A walking robot styled as an ant stands on six of these, so 120 are needed a year. Each swings about an upright post and is pushed by a rod on its inner side. Datum: the pivot axis at the leg's underside, x outward.
- Post: fixed journal, 6.42 mm diameter and 21.5 mm long, between its own 14 mm flange below and a 14 mm washer above.
- The plate below reaches 15 mm outward, 1 mm under the leg.
- Rod: its ball stands on an M3 screw at x = −25 mm, seated 8 mm above the datum.
- Foot: rubber ferrule with a 7 × 9 mm recess, 14 mm deep. Its mouth is centred 99.4 mm out and 36 mm down, leaning 26° from upright.
- Loads: 4.1 N upward at the foot, 100 mm out; 55 N from the rod if the motor stalls.
- The outline should arch like an insect's leg.

The leg is a flat bent strip, so it is routed in one outline from 10 mm ABS sheet and then drilled through its edge. It runs level for 14 mm to clear the plate, rises to a knee and drops to the foot.

The strip is 8 mm deep. Just past the boss, 18 mm out, the foot bends it with 4.1 × 82 = 336 N mm; over 10 × 8²/6 = 107 mm³ that is 3.1 MPa. If the foot jams, a stalled motor bends it sideways to 55 × 25 × 0.82/133 = 8.5 MPa. The tip, 8 × 10 mm, stretches the ferrule by 0.5 mm a side, which holds it on.

The boss is 21 mm high, so the reamed 6.5 mm bore guides the leg over a long journal and leaves 0.5 mm of end play. The sheet leaves 1.75 mm of wall beside that bore. The inner tab has a 4 mm hole for a brass M3 insert, because a screw tightened straight into ABS would work loose.

CAD program (CadQuery, mm):

```python
"""Leg."""

import math
import cadquery as cq

SHEET = 10
CORNER_R = 2  # smallest inside corner of a routed outline
INSERT_D = 4
LEG_DEPTH = 8
TAB_END, TAB_BALL = 30, 25
LEG_ROOT, LEG_PEAK, LEG_KNEE = (14, 0), (42.5, 13), (73, 9)
SHIN_ANGLE, SHIN = 26, 52  # from upright; from the knee to the ferrule's mouth
BOSS_W, BOSS_H, BOSS_R = 11, 21, 8
PEAK_R, KNEE_R = 10, 8
PIVOT_BORE, LEAD_IN = 6.5, 0.4  # reamed; chamfer at a bore's mouth
FOOT_GRIP = 14
SHIN_SIN, SHIN_COS = math.sin(math.radians(SHIN_ANGLE)), math.cos(math.radians(SHIN_ANGLE))


def round_corners(body, corners):
    """Rounds the corners (x, z, radius) of a body that is extruded along Y."""
    for x, z, radius in corners:
        body = body.edges("|Y").edges(cq.selectors.NearestToPointSelector((x, 0, z))).fillet(radius)
    return body


def mitre(before, corner, after, depth):
    """The corner of a strip's far edge, depth to the left of the line before, corner, after."""
    a, b = (cq.Vector(corner) - cq.Vector(before)).normalized(), (cq.Vector(after) - cq.Vector(corner)).normalized()
    far = cq.Vector(corner) + cq.Vector(-a.y - b.y, a.x + b.x) * (depth / (1 + a.dot(b)))
    return far.x, far.y


tab = (-TAB_END, 0)
tip = (LEG_KNEE[0] + (SHIN + FOOT_GRIP) * SHIN_SIN, LEG_KNEE[1] - (SHIN + FOOT_GRIP) * SHIN_COS)
toe = (tip[0] + LEG_DEPTH * SHIN_COS, tip[1] + LEG_DEPTH * SHIN_SIN)
knee = mitre(LEG_PEAK, LEG_KNEE, tip, LEG_DEPTH)
peak = mitre(LEG_ROOT, LEG_PEAK, LEG_KNEE, LEG_DEPTH)
valley = (BOSS_W / 2, peak[1] - (peak[0] - BOSS_W / 2) * LEG_PEAK[1] / (LEG_PEAK[0] - LEG_ROOT[0]))
leg = (
    cq.Workplane("XZ")
    .polyline([tab, LEG_ROOT, LEG_PEAK, LEG_KNEE, tip, toe, knee, peak, valley, (BOSS_W / 2, BOSS_H), (-BOSS_W / 2, BOSS_H), (-BOSS_W / 2, LEG_DEPTH), (-TAB_END, LEG_DEPTH)])
    .close()
    .extrude(SHEET / 2, both=True)
)
leg = round_corners(leg, [(*LEG_PEAK, CORNER_R), (*LEG_KNEE, CORNER_R), (*knee, KNEE_R), (*peak, PEAK_R), (*valley, BOSS_R), (-BOSS_W / 2, LEG_DEPTH, BOSS_R)])
leg = (
    leg.copyWorkplane(cq.Workplane("YX"))
    .pushPoints([(0, 0)])
    .cskHole(PIVOT_BORE, PIVOT_BORE + 2 * LEAD_IN, 90)
    .copyWorkplane(cq.Workplane("XY", origin=(0, 0, LEG_DEPTH)))
    .pushPoints([(-TAB_BALL, 0)])
    .hole(INSERT_D)
)

result = leg
```
